- Right wall of a tracked mower's chassis; it joins track, drive and deck lift.
- Datum: x forward from the middle roller, z up from the ground, y from the plate's outer face.
- Track beam: its near side is 57 mm outboard, z 62 to 145.
- Gearmotor outside: output at x -205, z 274; M8 bolts 52 mm either side and 16 above it, and 38 either side and 48 below. Its 100 mm motor passes through at z 354.
- Deck pivots: 25 mm spigots at (291, 267) and (-50, 267).
- Bulkhead at x -340; cross member up to x 436, top z 336. Hood edge at z 350.
- An actuator clevis, 32 mm between cheeks, straddles the top edge at x 27.
- Attachments: M12 bolts at (371, 266) and (412, 276).
- Ribs will be welded inside, and two gussets outside, in the corner of wall and shelf.
- Load: 2.35 kN upward, 100 mm outboard.
- Outdoors, wet. 800 a year.

One sheet can be wall, shelf and rail, so I laser-cut it from 3.42 mm S235 and fold it twice. The bottom flange reaches 57 mm out to the beam. The top flange turns 32 mm inward, which fits the clevis.

The load makes 235 N m. Over the shelf's 437 mm the bare sheet would see 276 MPa, above its 235 MPa yield, so the wall relies on the ribs inside, and the shelf on the gussets outside.

The motor gets a cut-out of 51 mm radius, open at the top, the pivots 25.3 mm holes and the gearmotor's bolts 9 mm holes. The rail stops at x -146. Behind the motor a plain wall rises to z 349, just under the hood. Below, the plate is cut away ahead of the shelf, with a 28 mm radius in that corner.

The part in CadQuery (millimetres):

```python
"""Right side plate. Origin on its outer face. The top flange is the rail; the bottom one reaches out to the track beam."""

import cadquery as cq

PLATE = 3.42
M8_CLEAR = 9
TRACK_Y = 415
TRACK_WIDTH = 150
SPROCKET = (-205, 274)
BEAM_WIDTH = 86
SIDE_Y, RAIL_TOP, RAIL_EDGE, RAIL_BOTTOM, RAIL_FROM, FRONT_X = 315, 336, 283, 241, -146, 436
SHELF_Z = 136
SHELF_FROM = -215
SHELF_TO = 222
SPARE_HOLES = [(371, 266), (412, 276)]  # for front attachments
MOTOR_RISE, MOTOR_R = 80, 50
MOTOR = (SPROCKET[0], SPROCKET[1] + MOTOR_RISE)
GEAR_BOLTS = [(-52, 16), (52, 16), (-38, -48), (38, -48)]  # from the sprocket's axis
CLIP_HOLE = 6.5
RAIL_CLIP = (-48, 295)
SEAM_X = -340
BOX_FLOOR = 224
BOX_TOP = 440
CREASE_Z = 350
FRONT_PIVOT = (291, 267)
REAR_PIVOT = (-50, 267)
BOSS_SPIGOT = 25

shelf_edge = SIDE_Y - (TRACK_Y - BEAM_WIDTH / 2)
rail_edge = SIDE_Y - RAIL_EDGE

# folded sheet, bent to an inner radius of its own thickness
plate = (
    cq.Workplane("YZ", origin=(SEAM_X, 0, 0))
    .moveTo(shelf_edge, SHELF_Z)
    .lineTo(-PLATE, SHELF_Z)
    .tangentArcPoint((PLATE, PLATE))
    .lineTo(0, RAIL_TOP - 2 * PLATE)
    .tangentArcPoint((2 * PLATE, 2 * PLATE))
    .lineTo(rail_edge, RAIL_TOP)
    .lineTo(rail_edge, RAIL_TOP - PLATE)
    .lineTo(2 * PLATE, RAIL_TOP - PLATE)
    .tangentArcPoint((-PLATE, -PLATE))
    .lineTo(PLATE, SHELF_Z + PLATE)
    .tangentArcPoint((-2 * PLATE, -2 * PLATE))
    .lineTo(shelf_edge, SHELF_Z - PLATE)
    .close()
    .extrude(FRONT_X - SEAM_X)
)

outline = (
    cq.Workplane("XZ", origin=(0, TRACK_WIDTH, 0))
    .polyline([
        (SEAM_X, BOX_FLOOR), (SHELF_FROM - 20, SHELF_Z + 20), (SHELF_FROM, SHELF_Z + 20), (SHELF_FROM, 0),
        (SHELF_TO, 0), (SHELF_TO, RAIL_BOTTOM), (FRONT_X - 36, RAIL_BOTTOM), (FRONT_X, RAIL_BOTTOM + 14),
        (FRONT_X, BOX_TOP), (RAIL_FROM, BOX_TOP), (RAIL_FROM, RAIL_TOP - 15), (SEAM_X, RAIL_TOP - 15),
    ])
    .close()
    .extrude(2 * TRACK_WIDTH)
    .edges(cq.selectors.NearestToPointSelector((SHELF_TO, 0, RAIL_BOTTOM)))
    .fillet(28)
    .edges(cq.selectors.NearestToPointSelector((SHELF_FROM, 0, SHELF_Z + 20)))
    .fillet(6)
)

# closes the side under the hood
hood_side = (
    cq.Workplane("XY")
    .box(MOTOR[0] - SEAM_X, PLATE, CREASE_Z - 1 - (RAIL_TOP - 15), centered=False)
    .translate((SEAM_X, 0, RAIL_TOP - 15))
)

plate = plate.intersect(outline).union(hood_side)

plate = (
    plate.copyWorkplane(cq.Workplane("XZ"))
    .pushPoints([MOTOR])
    .circle(MOTOR_R + 1)
    .cutBlind(-PLATE)
    .pushPoints([FRONT_PIVOT, REAR_PIVOT])
    .circle(BOSS_SPIGOT / 2 + 0.15)
    .cutBlind(-PLATE)
    .pushPoints(SPARE_HOLES)
    .circle(6.5)
    .cutBlind(-PLATE)
    .pushPoints([(SPROCKET[0] + x, SPROCKET[1] + z) for x, z in GEAR_BOLTS])
    .circle(M8_CLEAR / 2)
    .cutBlind(-PLATE)
)

# tie of the actuator's lead
result = (
    plate.copyWorkplane(cq.Workplane("XY", origin=(0, 0, RAIL_TOP)))
    .pushPoints([(RAIL_CLIP[0], SIDE_Y - RAIL_CLIP[1])])
    .circle(CLIP_HOLE / 2)
    .cutBlind(-PLATE)
)
```
